Between a robot's rolling forearm flange and its bending fork sits this body; all positions are from the wrist centre. At 180 mm behind, it meets a flange with an 80 mm spigot 4 mm long, four M8 threads on 114 mm and a 6 mm pin 53 mm below the axis. On one side, 47 mm out, a reducer seats with a 90 mm spigot, 24 mm of depth and twelve M4 screws on 102 mm. On the other, a 37 mm bearing and seal take the fork's journal from 44 to 58 mm out. A 15 mm bearing sits inside at 22 to 27 mm on that side. A 40 mm sleeve enters from behind to 44 mm from the centre, and 38 mm mitre gears run in oil there. The fork swings 130° each way; its underside then passes 45 mm off the middle plane at 63 mm behind, and 55 mm at 106. A stop buffer on it, 5 mm high, then stands 44 mm off that plane at 82 mm behind, and strikes this body if the fork overruns. A clip for a 5 mm cable is held by an M4 screw on the reducer's side, 165 mm behind. A mastering gauge's 4 mm pin enters at 30 mm behind, 52 mm above and 42.5 mm out on the same side. Peak torque is 137 N m. Yearly: 500.

The shape is a hollow neck that ends in a bell lying across it. I sand cast it in A356: a core forms the neck's room, which widens behind its mouth and would be slow to mill, and patterns suit 500 a year. The three seats are milled.

The neck starts at 133 mm across and narrows to about 78 mm high at 70 mm behind the centre, so the fork can fold back over it. That leaves no flange outside for the M8 screws. They go in along the neck instead, through four scallops 16 mm wide and 85 mm long, and clamp 23 mm of metal.

All bores for the reducer, the gears and the small bearing lie on one line and are cut from the reducer's side. The journal's seat is cut from the other.

A 40 mm land, about 24 mm long, receives the sleeve with its O-ring and closes the oil off from the neck; the cored room tapers toward it and leads the ring in. Two M8 × 1 ports, above and below, fill and drain the chamber.

The part in CadQuery (millimetres):

```python
"""Wrist body."""

import math
import cadquery as cq

DRAFT = 1.5
SLOPE = math.tan(math.radians(DRAFT))
LEAD_IN = 0.5
DRILL_POINT = 1 / math.tan(math.radians(118 / 2))

WRIST_REAR, WRIST_CONE, WRIST_R = -180, -149, 66.5
WRIST_GRIP = 23
SCALLOP = 16, 85  # width and length, over each screw
NECK_ROWS = ((WRIST_CONE - 3, -66, 66, -66, 66, 2, 0), (-125, -60, 64, -58, 58, 2, 0), (-100, -53, 61, -49, 49, 2, 0), (-70, -45, 56, -39, 39, 2.6, 0), (-45, -36, 48, -33, 33, 3, 0), (-12, -26, 40, -30, 30, 2.5, 0))
BELL = ((34, -58), (34, -50), (28, -36), (38, -10), (54, 20), (60, 40), (60, 47))  # radius, y
WRIST_ROOM = ((37, WRIST_REAR - 1), (37, -150), (42, -135), (35, -100), (17.5, -60), (17.5, -45), (21, -41), (21, 0))  # its cone leads the O-ring in
SEAT_5 = BELL[-1][1]
SEAT_RELIEF = ((60, SEAT_5), (90, SEAT_5 + 15))
HUB_ROOM = ((42, SEAT_5 + 1), (42, SEAT_5 - 20), (20, SEAT_5 - 20), (20, SEAT_5 - 65))
WRIST_SPIGOT = ((40 + LEAD_IN, WRIST_REAR), (40, WRIST_REAR + LEAD_IN), (40, WRIST_REAR + 6))
QUILL_LAND = ((20 + LEAD_IN, -68), (20, -68 + LEAD_IN), (20, -41))
HUB_SEATS = (
    (45 + LEAD_IN, SEAT_5), (45, SEAT_5 - LEAD_IN), (45, 24),
    (23 + LEAD_IN, 24), (23, 24 - LEAD_IN), (23, -21),
    (7.495 + LEAD_IN, -21), (7.495, -21 - LEAD_IN), (7.495, -27),
    (6, -27), (6, -28),
)
TRUNNION_SEATS = ((18.5 + LEAD_IN, -58), (18.5, -58 + LEAD_IN), (18.5, -44), (16.5, -44), (16.5, -42))


def cross_section(x, y0, y1, z0, z1, n, mid, slope):
    """The outline across X at x: y0 to y1 wide at height mid, z0 to z1 high. n: 2 an ellipse, 6 nearly square. Both halves lean in from mid by slope."""
    y, half, edges = (y0 + y1) / 2, (y1 - y0) / 2, []
    for high in (z1 - mid, z0 - mid):
        lean = min(slope * abs(high), 0.6 * half)
        turns = [k * math.pi / 400 for k in range(401)]
        rise = [abs(math.sin(t)) ** (2 / n) if 0 < k < 400 else 0 for k, t in enumerate(turns)]
        fine = [
            cq.Vector(x, y + (half - lean * r) * math.copysign(abs(math.cos(t)) ** (2 / n), math.cos(t)), mid + high * r)
            for t, r in zip(turns, rise)
        ]
        run = [0]
        for a, b in zip(fine, fine[1:]):
            run.append(run[-1] + (b - a).Length)
        points = [fine[0]]
        for k in range(1, 12):
            s = run[-1] * k / 12
            i = max(j for j, length in enumerate(run) if length <= s)
            points.append(fine[i] + (fine[i + 1] - fine[i]) * ((s - run[i]) / (run[i + 1] - run[i])))
        points.append(fine[-1])
        ways = [cq.Vector(0, -lean, way * high).normalized() * (run[-1] / 12) for way in (1, -1)]
        edges.append(cq.Edge.makeSpline(points, tangents=ways, parameters=list(range(13)), scale=False))
    return cq.Wire.assembleEdges(edges)


def even(rows):
    """Rows at even steps, on curves that pass through the given ones and never overshoot them."""
    steps = [math.hypot(b[0] - a[0], max(abs(v - u) for u, v in zip(a[1:5], b[1:5]))) for a, b in zip(rows, rows[1:])]
    rates = [[(v - u) / h for u, v in zip(a, b)] for a, b, h in zip(rows, rows[1:], steps)]
    slopes = [
        rates[0],
        *([2 * p * q / (p + q) if p * q > 0 else 0 for p, q in zip(a, b)] for a, b in zip(rates, rates[1:])),
        rates[-1],
    ]
    out, count = [], min(max(round(sum(steps) / 25), 12), 24)
    for i in range(count):
        s, k = i * sum(steps) / (count - 1), 0
        while k < len(steps) - 1 and s > steps[k]:
            s, k = s - steps[k], k + 1
        t, h = s / steps[k], steps[k]
        out.append([
            (1 + 2 * t) * (1 - t) ** 2 * a + t * (1 - t) ** 2 * h * p + t * t * (3 - 2 * t) * b + t * t * (t - 1) * h * q
            for a, b, p, q in zip(rows[k], rows[k + 1], slopes[k], slopes[k + 1])
        ])
    return out


def sculpted(rows):
    """A smooth solid along X through rows (x, y0, y1, z0, z1, n, mid), parted at mid."""
    return cq.Workplane(obj=cq.Solid.makeLoft([cross_section(*r, 1.5 * SLOPE) for r in even(rows)]))


def closed(corners):
    return [(0, corners[0][1]), *corners, (0, corners[-1][1])]


def spun(corners, plane):
    """Revolves corners (radius, height) about the plane's own y: "XY" about Y, "ZX" about X."""
    return cq.Workplane(plane).polyline(closed(corners)).close().revolve(360, (0, 0), (0, 1))


def wrist_body_body():
    bell = (
        cq.Workplane("XY")
        .moveTo(0, BELL[0][1])
        .lineTo(*BELL[0])
        .lineTo(*BELL[1])
        .spline(BELL[2:-1], includeCurrent=True)
        .lineTo(*BELL[-1])
        .lineTo(0, BELL[-1][1])
        .close()
        .revolve(360, (0, 0), (0, 1))
    )
    flange = spun(((WRIST_R, WRIST_REAR), (WRIST_R, WRIST_CONE - 1), (WRIST_R - 8, WRIST_CONE + 3)), "ZX")
    return bell.union(sculpted(NECK_ROWS)).union(flange).cut(spun(SEAT_RELIEF, "XY"))


def wrist_body_room():
    return spun(WRIST_ROOM, "ZX").union(spun(HUB_ROOM, "XY"))


def scallops():
    width, length = SCALLOP
    return (
        cq.Workplane("YZ", origin=(WRIST_REAR + WRIST_GRIP, 0, 0))
        .polarArray(1.2 * 57, 45, 360, 4)
        .slot2D(0.4 * 57 + width, width)
        .extrude(length)
    )


wrist = wrist_body_body().cut(wrist_body_room()).cut(scallops())

# bearing seats and spigots
wrist = (
    wrist.cut(spun(WRIST_SPIGOT, "ZX"))
    .cut(spun(HUB_SEATS, "XY"))
    .cut(spun(TRUNNION_SEATS, "XY"))
    .cut(spun(QUILL_LAND, "ZX"))
)

# rear flange: clearance for M8 screws, and a dowel
rear = cq.Workplane("YZ", origin=(WRIST_REAR, 0, 0))
wrist = (
    wrist.cut(rear.polarArray(57, 45, 360, 4).circle(9 / 2).extrude(WRIST_GRIP))
    .cut(rear.pushPoints([(0, -53)]).circle(6.03 / 2).extrude(6))
    .cut(rear.pushPoints([(0, -53)]).circle(6.03 / 2 - 0.1).extrude(6.5))
)

# M4 threads for the reducer's case
seat = cq.Workplane("XZ", origin=(0, SEAT_5, 0))
wrist = (
    wrist.cut(seat.polarArray(51, 15, 360, 12).circle(2).extrude(9))
    .cut(seat.polarArray(51, 15, 360, 12).circle(1.65).extrude(10.4))
)

# M8x1 ports through the bell
for side in (1, -1):
    port = cq.Workplane(cq.Plane((0, -2, side * 42.4), (1, 0, 0), (0, -0.57, side)))
    wrist = wrist.cut(port.workplane(offset=1).circle(4).extrude(-27))

# spot face on the cone, with the lead clip's M4 thread
spot = cq.Workplane("XZ", origin=(-165, WRIST_R, 0))
clip = cq.Workplane("XZ", origin=(-165, WRIST_R - 1, -4))
wrist = (
    wrist.cut(spot.circle(13).extrude(1))
    .cut(clip.circle(2).extrude(7))
    .cut(clip.circle(1.65).extrude(8.4))
)

# gauge hole in the bell's rim, ending in the drill's point
gauge_y = SEAT_5 - 4.5
gauge = (
    cq.Workplane("XY")
    .polyline([
        (60, gauge_y),
        (60, gauge_y + 2),
        (52, gauge_y + 2),
        (52, gauge_y + 1.9),
        (51.5, gauge_y + 1.9),
        (51.5 - DRILL_POINT * 1.9, gauge_y),
    ])
    .close()
    .revolve(360, (0, gauge_y), (1, gauge_y))
    .rotate((0, 0, 0), (0, 1, 0), 240)
)
wrist = wrist.cut(gauge)

result = wrist
```
